A short post on top of a post driver's slide carries the head from which the machine is craned. One is needed per machine, 120 a year.

Datum is the slide's flat top. Two cheek plates rise from it with their inner faces 250 mm apart. Each has two 17.5 mm holes for M16 bolts that cross from cheek to cheek. The holes are 32 mm up and 35 mm either side of the middle.

The head sits on a plate of 176 x 320 mm whose underside is 283 mm above the slide; the post is joined to it. Slinging the machine pulls upward with up to 25 kN. The head must come off for repair of the slide.

The post has to fill 250 mm between the cheeks, so I take a hollow section of 150 x 250 mm with 6 mm walls, in S355. Sawn to 283 mm, it needs only two cross holes. Tubes on the bolts, inside it, keep its walls from being squeezed together. It stands on the slide and leaves at least 13 mm of the head's plate free all round for the weld.

The section's 250 mm side may come 1.5 mm over or under size, and between cheeks 250 mm apart an oversize post won't go in. So I ask the cheeks' designer to set them 252 mm apart, held by a spacer while they are welded. That leaves 0.5 to 3.5 mm in all, which is filled with shims on the bolts, between post and cheeks.

The pull is light for this section: 25,000 N on about 4,560 mm² is 5.5 MPa. The bolt holes matter more. Two bolts bear on two walls each, so one hole takes 6.3 kN, or 6,250 / (16 x 6) = 65 MPa. The holes are 17.5 mm, and their centres lie 32 mm from the sawn end, twice the bolt's diameter.

With the bolts out, post and head lift off together. Paint protects the outside.

CAD program (FreeCAD, mm):

```python
"""Upright."""

import FreeCAD as App
import Part
from FreeCAD import Vector

PLATE = 12
CLEAR = {4: 4.5, 6: 6.6, 8: 9, 10: 11, 12: 13.5, 16: 17.5, 20: 22}
SLIDE_Z = 1080
OUTER = 250
SLIDE_TOP = SLIDE_Z + OUTER / 2
UPRIGHT_W = 150
HEAD_Z = 1550
HEAD_H = 100
UPRIGHT_BOLTS = [(-35, 32), (35, 32)]
UPRIGHT_WALL = 6
Y = Vector(0, 1, 0)


def bore(shape, d, depth, way, *places):
    """Holes that start at each place and run that way."""
    return shape.cut([Part.makeCylinder(d / 2, depth, place, way) for place in places])


def rounded_box(w, h, r, length):
    """A box centred on the z axis, with its upright edges rounded."""
    box = Part.makeBox(w, h, length, Vector(-w / 2, -h / 2, 0))
    return box.makeFillet(r, [e for e in box.Edges if e.BoundBox.ZLength > length / 2])


def box_section(w, h, wall, length):
    outside = rounded_box(w, h, 2 * wall, length)
    inside = rounded_box(w - 2 * wall, h - 2 * wall, wall, length)
    return outside.cut(inside)


upright = box_section(UPRIGHT_W, OUTER, UPRIGHT_WALL, HEAD_Z - HEAD_H / 2 - PLATE - SLIDE_TOP)
upright = bore(upright, CLEAR[16], OUTER, -Y, *[Vector(x, OUTER / 2, z) for x, z in UPRIGHT_BOLTS])

result = upright
Part.show(result)
```
